- Sits between a drone's battery and the metal plate above it; stops the pack sliding and keeps it off the screw heads.
- Datum: centre of the craft, x to the tail, y to the side.
- Plate: flat, from x = -71 to 46.5, 59 mm wide over most of its length.
- Screw heads on its underside, 5.7 mm across and 1.65 high, at (±31.1, ±11.5) and (±39.1, ±22.9). A key must reach them with the pad in place.
- Pack: 114 x 64 mm, 470 g, soft-cased, centred at x = -14, drawn up by a strap.
- At full thrust the pack pulls away from the plate with about 43 N.
- Dust, and a new pack several times a day.
- 300 a year.

Screw heads must never dent a lithium pack, so height comes first: 4 mm of rubber over 1.65 mm heads leaves 2.3 mm. Rubber also grips the pack, and it springs back to keep the strap tight. The pad is cut from self-adhesive sheet, so it stays on the plate when packs are changed.

It covers 116 x 58 mm, just inside the plate's edge. A large window, 72 x 46 mm, takes out the middle and opens the four inner screws; a second one toward the nose saves more weight. About 2,400 mm² is left, as a frame with a bar across it. The four outer screws fall in that frame and get 6.5 mm holes, which clear their heads and leave 2.8 mm of rubber around them.

The model, in CadQuery:

```python
"""Battery pad. Keeps the pack from sliding and off the heads of the arm screws, which stay open to a key"""

from math import cos, radians, sin, tan
import cadquery as cq

MOTOR_X, MOTOR_Y = 101.5, 112
ARM_ANGLE = 55  # from the long axis
ROOT_X = MOTOR_X - MOTOR_Y / tan(radians(ARM_ANGLE))
ROTORS = {  # side in x, side in y, hand (1: anticlockwise from above), angle of a blade
    "front right": (-1, 1, 1, 106),
    "front left": (-1, -1, -1, 54),
    "rear left": (1, -1, 1, 125),
    "rear right": (1, 1, -1, 130),
}
PAD_T = 4
ARM_SCREWS = (14, 28)
TRAY_W = 59
PAD_X, PAD_L, KEY_HOLE = -12, 116, 6.5


def on_arm(along, across=0, sx=1, sy=1):
    """The place in plan of a point of an arm, measured from its root."""
    a = radians(ARM_ANGLE)
    return sx * (ROOT_X + along * cos(a) - across * sin(a)), sy * (along * sin(a) + across * cos(a))


def rounded_plate(length, width, radius, x=0):
    return (
        cq.Workplane("XY", origin=(x, 0, 0))
        .rect(length, width)
        .extrude(PAD_T)
        .edges("|Z")
        .fillet(radius)
    )


key_holes = (
    cq.Workplane("XY")
    .pushPoints([on_arm(ARM_SCREWS[1], 0, sx, sy) for sx, sy, *_ in ROTORS.values()])
    .circle(KEY_HOLE / 2)
    .extrude(PAD_T)
)

pad = (
    rounded_plate(PAD_L, TRAY_W - 1, 6, PAD_X)
    .cut(key_holes)
    .cut(rounded_plate(72, 46, 9))
    .cut(rounded_plate(21, 44, 5, -54))
)

result = pad
```
